Under a robot vacuum's dust bin, two emptying ports must stay shut on the floor and open by themselves when a station sucks from below. Each port is 27 mm wide and lies 5.7 to 13.5 mm behind a 2 mm hinge pin. A bead round it faces down, 2.45 mm above the pin's axis, and a 1 mm foam pad has to close on that bead. The recess is 41 mm wide, runs from 4.1 mm ahead of the pin to 15.9 mm behind it, and has its roof 3 mm above the axis. At the hinge the pin's seats stand in it, 33.6 mm apart. The floor is 14 mm below the axis, and an open door mustn't touch it. A torsion spring, 5.6 mm long on the middle of the pin, closes the door with 8 N mm and resists with 14 N mm when open. Dust and hair pass here; 120,000 doors are needed a year.

Opening angle and reach belong together. A door 15.2 mm long covers the port and leaves 0.7 mm at the end of the recess. Swung down by 60 degrees, its tip is still 0.8 mm above the floor.

The door stops itself near there: a tail, 3.6 mm ahead of the pin, meets the 3 mm high roof. The bore lets the door sink 0.075 mm on its pin, and with that it stops at 58.7 degrees and keeps 0.9 mm above the floor. A tail of 3.46 mm would stop it at 60 degrees only if the hinge had no play. With the play the door would go on to 62.6 degrees and keep only 0.4 mm, and an error of 0.1 mm in tail or roof would use that up. With 3.6 mm, such an error still leaves 0.5 mm.

The plate is 1.75 mm thick. With the foam on top it reaches 2.75 mm, so the bead presses 0.3 mm into the foam. The robot's own suction pulls the door tighter. The station needs about 8 N mm / (27 × 7.8 × 9.6 mm³) = 4 kPa to start opening it.

Two hinge knuckles leave 6 mm between them for the spring, and their 2.15 mm bore turns freely on the pin. The door is moulded in ABS, with a slide from each side for the bore.

CAD program (build123d, mm):

```python
"""Flap. Hinged on x. The station's suction draws it open until its tail meets the roof."""

import math
from build123d import *

DRAFT = 1
SIDES = (1, -1)  # left, right
PIN_D = 2
FLAP_W = 33
FLAP_HINGE = (81.6, 14)
FLAP_ROOF = 17
FLAP_SWING = 58.7  # where the tail stops the door, sunk on its pin
FLAP_PLAY = 0.15  # of the bore on the pin
CUT = Mode.SUBTRACT
ALONG_X = Plane.YZ  # sketches in y and z, drawn out along x


def sin(angle):
    return math.sin(math.radians(angle))


def tan(angle):
    return math.tan(math.radians(angle))


def outline(points):
    """A polygon; a third number rounds that corner."""
    with BuildSketch() as shape:
        Polygon(*[p[:2] for p in points], align=None)
        for p in points:
            if len(p) > 2 and p[2]:
                fillet(shape.vertices().sort_by_distance((p[0], p[1], 0))[0], p[2])
    return shape.sketch


def rectangle(x, y, r=0):
    """x and y are (from, to), or one number for half of a centred width."""
    (x0, x1), (y0, y1) = (v if isinstance(v, tuple) else (-v, v) for v in (x, y))
    return outline([(x0, y0, r), (x1, y0, r), (x1, y1, r), (x0, y1, r)])


def prism(sketch, span, taper=DRAFT, mode=Mode.ADD, on=Plane.XY):
    """Draws a sketch out over span = (from, to). It has its sizes at the start and narrows by taper; a negative taper widens it."""
    way, solids = math.copysign(1, span[1] - span[0]), []
    for face in sketch.faces():
        solid = Solid.extrude(Pos(0, 0, span[0]) * face, (0, 0, span[1] - span[0]))
        if taper:
            flanks = [f for f in solid.faces() if f.bounding_box().size.Z > 1e-3]
            solid = solid.draft(flanks, Plane((0, 0, span[0]), z_dir=(0, 0, way)), taper)
        solids.append(on.location * solid)
    add(solids, mode=mode)


def slab(x, y, span, taper=DRAFT, mode=Mode.ADD, r=0, on=Plane.XY):
    prism(rectangle(x, y, r), span, taper, mode, on)


def turned(profile, mode=Mode.ADD, arc=360, about=0, at=((0, 0),), on=Plane.XY):
    """Revolves a profile of (radius, height) at each place; an arc is centred on the direction about."""
    solid = Rot(0, 0, about - arc / 2 if arc < 360 else about) * Solid.revolve(Plane.XZ * outline(profile).face(), arc, Axis.Z)
    add([on.location * Pos(*p) * solid for p in at], mode=mode)


def posts(places, d, span, taper=DRAFT, mode=Mode.ADD, lead=0, on=Plane.XY):
    """Round bosses, pins or holes, d across at the start of span. lead: a chamfer at the tip."""
    start, end = span
    way, r = math.copysign(1, end - start), d / 2
    far = r - abs(end - start) * tan(taper)
    side = [(r, start), (far, end)]
    if lead:
        side = [(r, start), (far, end - way * lead), (far - lead, end)]
    turned([(0, start), *side, (0, end)], mode, at=places, on=on)


def holes(places, d, span, on=Plane.XY):
    posts(places, d, span, 0, CUT, on=on)


HERE = [(0, 0)]
FLAP_L = 15.2
FLAP_T = 1.75

roof, half = FLAP_ROOF - FLAP_HINGE[1], FLAP_W / 2
tail = (roof + FLAP_PLAY / 2) / sin(FLAP_SWING)
with BuildPart() as flap:
    slab(half, (2.4, FLAP_L), (0, FLAP_T), 0, r=0.8)
    for side in SIDES:
        span = tuple(sorted((side * 3, side * half)))
        prism(outline([(-tail, 0), (-2.1, 0), (-2.05, 2.1, 2), (4, FLAP_T), (4, 0), (2.3, -2.1, 1.5), (-2.4, -2.1, 1.5)]), span, 0, on=ALONG_X)
    holes(HERE, PIN_D + FLAP_PLAY, (-half - 1, half + 1), ALONG_X)
    posts([(0, FLAP_L - 4)], 2.6, (0.5, -0.3), 0)

result = flap.part
```
